- Tells a pump's controller which of four ports, 90° apart, its selector valve stands at.
- Turns with the valve motor's rear shaft, at up to 360°/s. All radii are from this shaft's axis.
- Hub: 14 mm face with a 5.2 mm pilot, and two M2 threads at radius 4.75, each 65° from the line that points to the sensor at the first port.
- One optical slot sensor reads it. Its slot is 2 mm wide and reaches from radius 9.4 (mouth) to 13.4 (floor).
- The first port must be recognisable from the signal alone, after power-up at any angle.
- Indoor air, no liquid; 1,500 a year.

One sensor has to give both position and identity, so the disc carries four notches a quarter turn apart, and the first is wider. It is 4 mm against 1.6 mm: about 21° of turn against 8° at a radius of 11 mm, which a controller counting 1.8° steps tells apart easily.

The disc is 25 mm across. It reaches 3.1 mm into the sensor's slot and stays 0.9 mm off its floor. The notches go in to a radius of 9 mm, past the slot's mouth, so a notch opens the whole beam path.

Stainless sheet of 0.5 mm is opaque and stiff, and leaves 0.75 mm on each side in the slot. Laser cutting makes the whole outline in one pass. The centre hole of 5.3 mm fits the pilot, and the two screw holes are not opposite each other, so the wide notch can't be fitted half a turn out.

The model, in CadQuery:

```python
"""Valve disc."""

import math
import cadquery as cq

CLEAR_M2 = 2.4
HUB_SCREW_R, HUB_SCREW_ANGLE = 4.75, 65  # to each side of the first notch, so that a disc fits one way only
DISC_D, DISC_T, DISC_HOLE, DISC_ROOT_R = 25, 0.5, 5.3, 9
NOTCH_W = 1.6
HOME_NOTCH_W = 4
SIDES = (-1, 1)
PORT_ANGLES = (0, 90, 180, 270)  # top, inlet, syringe, outlet
HUB_SCREWS = [(s * HUB_SCREW_R * math.sin(math.radians(HUB_SCREW_ANGLE)), -HUB_SCREW_R * math.cos(math.radians(HUB_SCREW_ANGLE))) for s in SIDES]


def code_disc(widths):
    """A code disc with evenly spaced notches of these widths, the first toward -y."""
    disc = (
        cq.Workplane("XY")
        .circle(DISC_D / 2)
        .circle(DISC_HOLE / 2)
        .pushPoints(HUB_SCREWS)
        .circle(CLEAR_M2 / 2)
        .extrude(DISC_T)
    )
    for k, width in enumerate(widths):
        notch = (
            cq.Workplane("XY")
            .box(DISC_D - 2 * DISC_ROOT_R, width, DISC_T, centered=(True, True, False))
            .edges("|Z")
            .fillet(0.4)
            .translate((DISC_D / 2, 0, 0))
            .rotate((0, 0, 0), (0, 0, 1), 360 * k / len(widths) - 90)
        )
        disc = disc.cut(notch)
    return disc


VALVE_CODE = [HOME_NOTCH_W] + [NOTCH_W] * (len(PORT_ANGLES) - 1)

result = code_disc(VALVE_CODE)
```
